A boat's camera platform turns itself: its motor rolls a rubber-tyred wheel on a fixed track. This part carries the motor and presses the tyre down with about 4 N, hardly changing as the tyre wears by a few tenths. Measure from the pan axis at the platform's top. M2 screws hold the part at x = -8, y = ±17, on spacers 5 mm high and 5 mm across. The motor's axis lies along x, 14.6 mm up; its 20 mm face stands at x = 16 with M2 threads 6 mm to each side. The tyre meets the track at x = 30. Another part fills the middle out to y = ±13.5 as far as x = 7, and a fixed well of 28.5 mm radius surrounds everything up to 4 mm. 200 a year.

A hinge with a coil spring would need a pin, play and room. A leaf does both jobs. I cut it from 0.5 mm hard 301 strip and form it over a mandrel.

Two arms, 6 mm wide, run outside the middle part and rise into one upright plate for the motor. The knee at x = -3 is bent 5° further than it sits, so the free tyre would lie 33 x tan 5° = 2.9 mm below the track. With 38 mm from screws to tyre, of which the last 14 are stiff, that takes 3 x 23,750 x 2.9 / (38³ - 14³) = 4 N. Wear of 0.3 mm costs only a tenth of it.

The highest stress is at the screws: 4 x 38 mm over the 0.3 mm³ left beside the holes is about 500 MPa, well below hard 301's yield. The arms stay inside the well, 25.6 mm from the axis at their widest.

CAD program (CadQuery, mm):

```python
"""Pan spring. A forked leaf that carries the pan motor. Free, its tyre would lie 2.9 below the track: so it presses with about 4 N, which set and wear of the tyre hardly change.
It is drawn as it sits, with its knee at 7 degrees; the knee is formed to 12. z = 0 lies 13 below the platform's top."""

import math
import cadquery as cq

BASE_H = 17
PLATFORM_Z = (10.2, 13)
GIMBAL_D = 20
GIMBAL_HOLES = (6, 5)
PAN_X = 16
TYRE = (18, 2)
TYRE_SQUEEZE = 0.4  # under the pan spring's 4 N
SPRING_T, SPRING_R, SPRING_ARM, SPRING_SCREWS, SPACER = 0.5, 2, 6, (-8, 17), (5, 5)  # the pan spring's arms are so wide; a spacer's diameter and height
SPRING_KNEE = -3
SPRING_DROP = 7
SPRING_WEB = (20.5, 25, 33)
PAN_Z = BASE_H + TYRE[0] / 2 + TYRE[1] - TYRE_SQUEEZE


def tan(angle):
    return math.tan(math.radians(angle))


SIDES = (-1, 1)  # port, starboard
CASE_HOLES = [(side * GIMBAL_HOLES[0], 0) for side in SIDES]
SPRING_HOLES = [(SPRING_SCREWS[0], side * SPRING_SCREWS[1]) for side in SIDES]
SPRING_Z = PLATFORM_Z[1] + SPACER[1]
SPRING_TAIL, SPRING_HEEL = SPRING_SCREWS[0] - 4, SPRING_Z - (PAN_X - SPRING_KNEE) * tan(SPRING_DROP)  # x of the arms' ends; z of the corner under the motor's plate
SPRING_HALF = (SPRING_SCREWS[1] - SPRING_ARM / 2, SPRING_SCREWS[1] + SPRING_ARM / 2)  # an arm's inner and outer edge


t, r, (web, shoulder, top) = SPRING_T, SPRING_R, SPRING_WEB
inner, outer = SPRING_HALF
knee, heel = (SPRING_KNEE + t * tan(SPRING_DROP / 2), SPRING_Z + t), (PAN_X - t, SPRING_HEEL + t * tan(45 + SPRING_DROP / 2))
side = [(SPRING_TAIL, SPRING_Z), (SPRING_KNEE, SPRING_Z), (PAN_X, SPRING_HEEL), (PAN_X, top), (PAN_X - t, top), heel, knee, (SPRING_TAIL, SPRING_Z + t)]
leaf = cq.Workplane("XZ", origin=(0, outer, 0)).polyline(side).close().extrude(2 * outer)

# the bends, the inside of the heel before its outside
for (x, z), radius in ((heel, r), (side[2], r + t), (side[1], r), (knee, r + t)):
    leaf = leaf.edges(cq.selectors.NearestToPointSelector((x, 0, z))).fillet(radius)

# two arms and the motor's plate between them, seen along x
half = [(inner, web), (inner, 0), (outer, 0), (outer, shoulder), (GIMBAL_D / 2 - 1, top)]
front = (
    cq.Workplane("YZ", origin=(-2 * PAN_X, 0, 0))
    .polyline(half + [(-y, z) for y, z in reversed(half)])
    .close()
    .extrude(4 * PAN_X)
)
front = front.edges("|X").filter(lambda e: e.Center().z > shoulder - 0.1).fillet(3)
front = front.edges("|X").filter(lambda e: abs(e.Center().z - web) < 0.1).fillet(1)
leaf = leaf.intersect(front)

# the arms' ends
leaf = leaf.edges("|Z and <X").fillet(1.5)

leaf = (
    leaf.copyWorkplane(cq.Workplane("XY", origin=(0, 0, SPRING_Z + t)))
    .pushPoints(SPRING_HOLES)
    .hole(2.4, t)
)
leaf = (
    leaf.copyWorkplane(cq.Workplane("YZ", origin=(PAN_X, 0, PAN_Z)))
    .pushPoints(CASE_HOLES)
    .hole(2.4, t)
)

result = leaf
```
